Design the arm that carries one motor of a quadcopter. Each craft has four alike, two of them turned over: 800 a year.

Measure from the motor axis, inward along the arm. The motor has four M3 screws on a 16 mm circle, at 45 degrees to the arm, and needs a 6 mm hole in the middle. Two flat plates clamp the root from 86 mm inward. M3 screws pass at 91 mm on the centre line, and at 100.8 mm, 4.7 mm to one side. On the other side a key bears on a straight flank, 7 mm off the centre line, from 96 to 103 mm. The opposite arm meets this one on a plane that crosses the centre line at 111.5 mm, at 51.2 degrees, nearer on the inner screw's side.

A rubber guard must grip the outer end. Loads are 15 N upward at the motor and a 50 N sideways knock. Limit 12 g. Low cost ranks above stiffness.

Cost above stiffness points to phenolic laminate, routed from 5 mm sheet with the fibres along the shank. It weighs about 10.6 g.

The shank is 10.6 mm wide. Stress peaks where it begins to flare, 75 mm from the motor: 15 × 75 / 46 = 24.5 MPa upward and 50 × 75 / 101 = 37 MPa sideways, against about 130 MPa. The tip rises 3.6 mm at full thrust, which is the price of the cheap sheet.

The root widens to 7 mm on the key's side and 8.8 mm on the inner screw's side, which leaves material round that hole. Its end stops 0.05 mm short of the centre plane, so opposite arms butt without forcing the screws.

The outer end forks into two horns, 22.5 mm across, for the guard to grip. At least 2 mm of laminate remains round each motor screw. With all features cut straight through, the same part works either way up.

The model, in build123d:

```python
"""Arm.

The part's origin is on the motor axis and its x runs outward, so distances inward are negative.
CENTRE_POST, ARM_NUT, ROOT_END_Y and ROOT_PLAY are measured from the craft's centre, x to its left and y to its tail.
"""

import math
from build123d import *

ARM_T = 5
M3_CLEAR = 3.2
CENTRE_POST = (16, 29)
ARM_NUT = (5.4, 26.5)
ARM_SWEEP = 38.8
ARM_L = 91
MOTOR_PCD, MOTOR_BORE = 16, 6  # motor face: four M3 on a 16 mm circle
SHANK_HALF = 5.3
ROOT_KEY_SIDE, ROOT_NUT_SIDE = 7, 8.8  # half widths under the plates
ROOT_END_Y = 12.5
ROOT_PLAY = 0.05
ROOT_FLARE = [(-77, -SHANK_HALF, 40), (-86, -ROOT_KEY_SIDE, 10)], [(-95, ROOT_NUT_SIDE, 20), (-74, SHANK_HALF, 80)]
PAD = [(-15, SHANK_HALF, 22), (-5.5, 10.2, 4), (0, 8.4, 3), (10.8, 11.5, 1.5), (13, 8, 1.5), (5.6, 0, 5)]


def four(x, y):
    return [(x, y), (-x, y), (-x, -y), (x, -y)]


def mirrored_v(half):
    """A whole outline from its half at v >= 0."""
    return [*half, *[(c[0], -c[1], *c[2:]) for c in reversed(half) if c[1]]]


def outline(corners):
    """A face of lines and tangent arcs; a corner that lies on a straight run is passed over."""
    points = [Vector(c[0], c[1]) for c in corners]
    turns = []
    for k, (corner, p) in enumerate(zip(corners, points)):
        back, on = (points[k - 1] - p).normalized(), (points[(k + 1) % len(points)] - p).normalized()
        half = math.radians(back.get_angle(on)) / 2
        radius = corner[2] if len(corner) > 2 else 0
        if half < math.pi / 2 - 1e-6:
            reach = radius / math.tan(half)
            turns.append((p + back * reach, p + (back + on).normalized() * (radius / math.sin(half) - radius), p + on * reach, radius))
    edges = []
    for (start, crown, end, radius), following in zip(turns, turns[1:] + turns[:1]):
        if radius:
            edges.append(Edge.make_three_point_arc(start, crown, end))
        edges.append(Edge.make_line(end, following[0]))
    face = Face(Wire(edges))
    return face if face.normal_at().Z > 0 else -face


ARM_WAY = Vector(1, 0).rotate(Axis.Z, ARM_SWEEP)
MOTOR = Vector(CENTRE_POST) + ARM_WAY * ARM_L
ARM_PLANE = Plane(MOTOR, x_dir=ARM_WAY, z_dir=(0, 0, 1))
MOTOR_HOLES = four(MOTOR_PCD / 8 ** 0.5, MOTOR_PCD / 8 ** 0.5)


def on_arm(x, y):
    """(u, v) of a place on the rear left arm."""
    return tuple(ARM_PLANE.to_local_coords(Vector(x, y)))[:2]


def flank(v, x=None, y=None):
    """Where the line v of the rear left arm crosses the given x or y."""
    start = ARM_PLANE.from_local_coords((0, v))
    return start + ARM_WAY * ((x - start.X) / ARM_WAY.X if y is None else (y - start.Y) / ARM_WAY.Y)


def arm_outline():
    root = [flank(-ROOT_KEY_SIDE, y=ROOT_END_Y), Vector(ROOT_PLAY, ROOT_END_Y), flank(ROOT_NUT_SIDE, x=ROOT_PLAY)]
    key_side, nut_side = ROOT_FLARE
    return outline([*mirrored_v(PAD), *key_side, *[(*on_arm(p.X, p.Y), 1) for p in root], *nut_side])


with BuildPart() as arm:
    with BuildSketch():
        add(arm_outline())
        Circle(MOTOR_BORE / 2, mode=Mode.SUBTRACT)
        with Locations(*MOTOR_HOLES, on_arm(*CENTRE_POST), on_arm(*ARM_NUT)):
            Circle(M3_CLEAR / 2, mode=Mode.SUBTRACT)
    extrude(amount=ARM_T)

result = arm.part
```
